- Takes one of the two M8 screws that hold a carrying handle on a boat's deck.
- The stack, from the top: handle foot 12 mm, deck skin 3 mm with a 9 mm hole, plastic backing plate 8 mm with a 14.2 mm hole. The screw is of stainless steel 316 and 25 mm long under its head.
- Load: 1,300 N upward on the handle, so 650 N on each screw.
- The underside can't be reached once the boat is closed, so the screw must go in and out from above alone.
- Rain stands on the deck, and none may pass into the hull along the screw.
- 240 a year.

The screw must be replaceable from above and must not leak, so the thread is blind and the nut is glued into the backing from below. The glue also holds it against the screw's torque, but not surely against that of a seized screw. Rain reaches the thread, where aluminium corrodes against stainless steel; a bare screw can then stick and turn the round nut in its glue, out of reach. The screw's thread is therefore coated with insulating paste, which keeps the water from between the two metals, before it first goes in, and again at each change.

A shank of 14 mm fills the backing's hole. It is 7.8 mm long, 0.2 short of the plate, so it never props the deck up. A 24 mm head takes the pull on the plate's underside: 650 N over 294 mm2 is 2.2 MPa, little for plastic.

The screw reaches 25 - 12 - 3 = 10 mm below the deck skin, about 9.8 mm into the nut. The thread is 12 mm deep and the drilling 14, so the screw can't bottom. With a 10 mm thick head, metal still closes the end below the drill's point.

It is turned, drilled and tapped from aluminium bar in one chucking, then parted off.

CAD program (CadQuery, mm):

```python
"""Handle nut. Blind, and glued into the backing from below, so that no water follows the screw; the screw goes in with insulating paste, lest it seize"""

import math
import cadquery as cq

RIM_T = 8
NUT_D, NUT_L, NUT_HEAD_D, NUT_HEAD_H, NUT_TAP, NUT_DRILL = 14, RIM_T - 0.2, 24, 10, 12, 14


def tan(degrees):
    return math.tan(math.radians(degrees))


def turned(*profile):
    """The solid that a lathe profile of (radius, z) encloses, revolved about z."""
    return cq.Workplane("XZ").polyline(profile).close().revolve(360, (0, 0), (0, 1))


def blind(d, core, thread, depth):
    """A tapped blind hole below z = 0, with the drill's point."""
    return turned((0, 0), (d / 2, 0), (d / 2, -thread), (core / 2, -thread), (core / 2, -depth), (0, -depth - core / 2 / tan(59)))


r, head = NUT_D / 2, NUT_HEAD_D / 2
result = turned(
    (0, -NUT_HEAD_H), (head, -NUT_HEAD_H), (head, 0), (r, 0), (r, NUT_L - 0.5), (r - 0.5, NUT_L), (0, NUT_L)
).cut(blind(8, 6.8, NUT_TAP, NUT_DRILL).translate((0, 0, NUT_L)))
```
